- Lower bearing for the output of a micro servo, set in its aluminium deck.
- Heights count from the deck's upper face, on the output axis.
- Deck: a 2.6 hole, 0.9 deep, with a potentiometer right below it; above the face, a recess 3.3 across.
- Shaft: hardened steel, 1.28 diameter, up to 200 rpm, up to 40 N sideways.
- A gear runs on the same shaft. Its 1.9 diameter hub stands on this part at height 0.1. During assembly the gear goes in before the shaft, and must stay upright and centred.
- Another wheel sweeps across at height 0.5.
- Greased, in dry dust. Make 1,500 a year.

A ball bearing would not fit in this height, and the shaft turns slowly. A plain bush of phosphor bronze does the job: 40 N over 1.28 × 0.75 mm is 42 MPa.

It is turned from bar in one piece. The shank is 2.63 mm across for a press fit, with a 0.15 mm lead. At 0.8 mm long it stops 0.1 mm short of the potentiometer.

A 3.2 mm flange sets the depth. It is 0.4 mm high, so the wheel above passes with 0.1 mm to spare. In the flange is a cup, 2.0 mm across and 0.3 mm deep, whose floor carries the gear's hub. A 90° countersink, 1.6 mm across at that floor, leads on into the bore. It leaves a flat ring 0.15 mm wide under the hub, and 0.75 mm of straight bore. The cup keeps the gear standing until the shaft comes through.

The bore is reamed to 1.30 mm. Pressing closes it a little, so it must be gauged again in the deck.

CAD program (CadQuery, mm):

```python
"""Deck bush. Lower bearing of the output; the third gear stands in its cup. The solid's Z counts from the shank's lower end, with the deck's upper face at 0.8; DECK and PINION_Z count from the foot of the servo's case, 13 mm lower"""

import cadquery as cq

DECK = 13.8
PINION_Z = {0: (13.45, 14.05), 1: (13.55, 16.55), 2: (14.2, 15.6), 3: (13.9, 16.65), 4: (15.6, 18.5)}
STEM_BORE = 1.3
BUSH_D = 2.6
BUSH_PRESS = 0.03
BUSH_L = 0.8
BUSH_LEAD = 0.15
BUSH_FLANGE_D = 3.2
CUP_D = 2.0  # the bush's cup holds the third gear's hub until the stem comes
BORE_LEAD = 0.1
PILOT_TOP = PINION_Z[2][0]

flange = PILOT_TOP - DECK
bush = (
    cq.Workplane("XY")
    .circle((BUSH_D + BUSH_PRESS) / 2)
    .extrude(BUSH_L)
    .faces("<Z")
    .chamfer(BUSH_LEAD)
    .faces(">Z")
    .workplane()
    .circle(BUSH_FLANGE_D / 2)
    .extrude(flange)
    .faces(">Z")
    .workplane()
    .cskHole(CUP_D, CUP_D + 2 * BORE_LEAD, 90, depth=PILOT_TOP - PINION_Z[3][0])
    .faces(">Z")
    .workplane()
    .hole(STEM_BORE)
)

result = bush
```
